Each sight window of an outdoor oil relay needs a soft joint on both faces of its glass, a disc 53 mm across and 8 mm thick, and one part must serve both places. The glass lies in a round seat 55 mm across and 11.2 mm deep, whose floor opens to the oil through a 44 mm hole; a flat metal ring with a 46 mm bore closes the seat and lands on the metal around it. With four windows to a relay we need 16,000 a year, to hold mineral oil from -20 to 100 °C at 1 bar, and at 2.5 bar on test, and to keep the glass's rim off the metal.

Sealing the face and guarding the rim are two jobs, so the section is an L: a flat web with a lip round its outer edge. It is moulded in nitrile rubber, which stands mineral oil, though 100 °C is near its limit. A ring cut from flat sheet would have no lip.

The closed seat leaves 11.2 - 8 = 3.2 mm, or 1.6 mm for each gasket. The web is 2 mm thick, so it is squeezed by 20%. The metal ring's landing sets that squeeze, however hard the screws are tightened. With a 45 mm bore, the web bears on a band of glass 4 mm wide at the seat's floor, and 3.5 mm wide under the metal ring, whose bore is 46 mm.

The lip is 1 mm thick and fills the gap between the 53 mm glass and the 55 mm seat. It stands 4 mm from the gasket's back. Two lips take 8 of the 11.2 mm, so they never meet and hold the webs off the glass. Nothing is undercut, and a two-part mould opens straight.

The part in CadQuery (millimetres):

```python
"""Window gasket. One lies on each face of a glass; its lip keeps the rim off the metal."""

import cadquery as cq

RING_BORE = 46
GLASS_D = 53
SEAT_D = 55
GASKET_T = 2
GASKET_LIP = 4

bore, glass, seat = RING_BORE / 2 - 0.5, GLASS_D / 2, SEAT_D / 2

result = (
    cq.Workplane("XZ")
    .polyline([(bore, 0), (seat, 0), (seat, GASKET_LIP), (glass, GASKET_LIP), (glass, GASKET_T), (bore, GASKET_T)])
    .close()
    .revolve(360, (0, 0, 0), (0, 1, 0))
)
```
